Design the lid of a fan tray that drops into a bay in a power supply. The lid closes the bay, sets the tray's depth by landing on the rim, and keeps two sliding latches in their box.

Take x from the middle and y from the front face of the grille before the fans, positive to the rear. The bay opens from x = -92.5 to 92.5 and y = -23.7 to 42.3. Its rim offers 7 mm of landing at each end and 0.5 mm along the sides. Nothing may rise more than 2.5 mm above the rim.

The latch box measures 182.8 by 65.5, from y = -23.5 to 42. Its lips have M3 threads at x = 0 and ±75, y = -17.5 and 36. Each latch has a finger well with a rim 29 x 26.8, at x = 24 to 53 from the middle, centred on y = -0.1. It slides 4.2 mm inward, and fingers must not be nipped. Push-in may reach 70 N; lifting puts the tray's 7 N on the lid through the latches. 20,000 a year.

With only 2.5 mm allowed above the rim, the lid is a flat blank of 0.8 mm galvanised steel, and its six M3 screws sit flush in countersinks. They also carry the lifting load into the box.

At 197 mm long it lands 6 mm on the rim at each end, which stops the push-in. Along the sides it is 66.5 wide, 0.5 mm past the box on either side, which keeps it within the rim's 0.5 mm.

Each window is 36.6 x 27.8. It clears the well's rim by 0.4 mm at the outer end and 0.5 mm at the sides. On the inner side it runs on for the 4.2 mm of travel and 3 mm more, so a gap of 3 mm remains at full squeeze and no skin is nipped.

Pierce, countersink and blank are enough to make it. Corners are rounded to 0.6 mm.

The part in CadQuery (millimetres):

```python
"""Cover, lying on its outer face. Origin: on that face, at mid-length, level with the grille's front; z rises into the tray."""

import cadquery as cq

T = 0.8
CORNER_R = 0.6
PLAY = 0.4
M3_CLEAR = 3.4
M3_HEAD = 4.6
BOX_FRONT = -23.5
COVER_L = 197
COVER_LAP = 0.5
BOX_REAR, LIP, LIP_HOLE, LIP_PITCH = 42, 9.5, 6, 75
LATCH_W = 27
TRAVEL = 4.2
WELL_X = 24
WELL_L = 29
SKIN_GAP = 3
LATCH_Y = BOX_FRONT + LIP + PLAY + LATCH_W / 2
COVER_SCREWS = [(x, y) for x in (-LIP_PITCH, 0, LIP_PITCH) for y in (BOX_FRONT + LIP_HOLE, BOX_REAR - LIP_HOLE)]


def span(x0, x1, y0, y1, radius):
    """A rectangle between limits."""
    return (
        cq.Sketch()
        .push([((x0 + x1) / 2, (y0 + y1) / 2)])
        .rect(x1 - x0, y1 - y0)
        .reset()
        .vertices()
        .fillet(radius)
    )


window = (
    cq.Workplane("XY")
    .placeSketch(
        span(
            WELL_X - TRAVEL - SKIN_GAP,
            WELL_X + WELL_L + PLAY,
            LATCH_Y - LATCH_W / 2 - PLAY,
            LATCH_Y + LATCH_W / 2 + PLAY,
            CORNER_R,
        )
    )
    .extrude(T)
)

cover = (
    cq.Workplane("XY")
    .placeSketch(span(-COVER_L / 2, COVER_L / 2, BOX_FRONT - COVER_LAP, BOX_REAR + COVER_LAP, CORNER_R))
    .extrude(T)
    .cut(window)
    .cut(window.mirror("YZ"))
)

# Screw heads sink into the underside; the YX plane faces down and swaps x and y
cover = (
    cover.copyWorkplane(cq.Workplane("YX"))
    .pushPoints([(y, x) for x, y in COVER_SCREWS])
    .cskHole(M3_CLEAR, M3_HEAD, 90)
)

result = cover
```
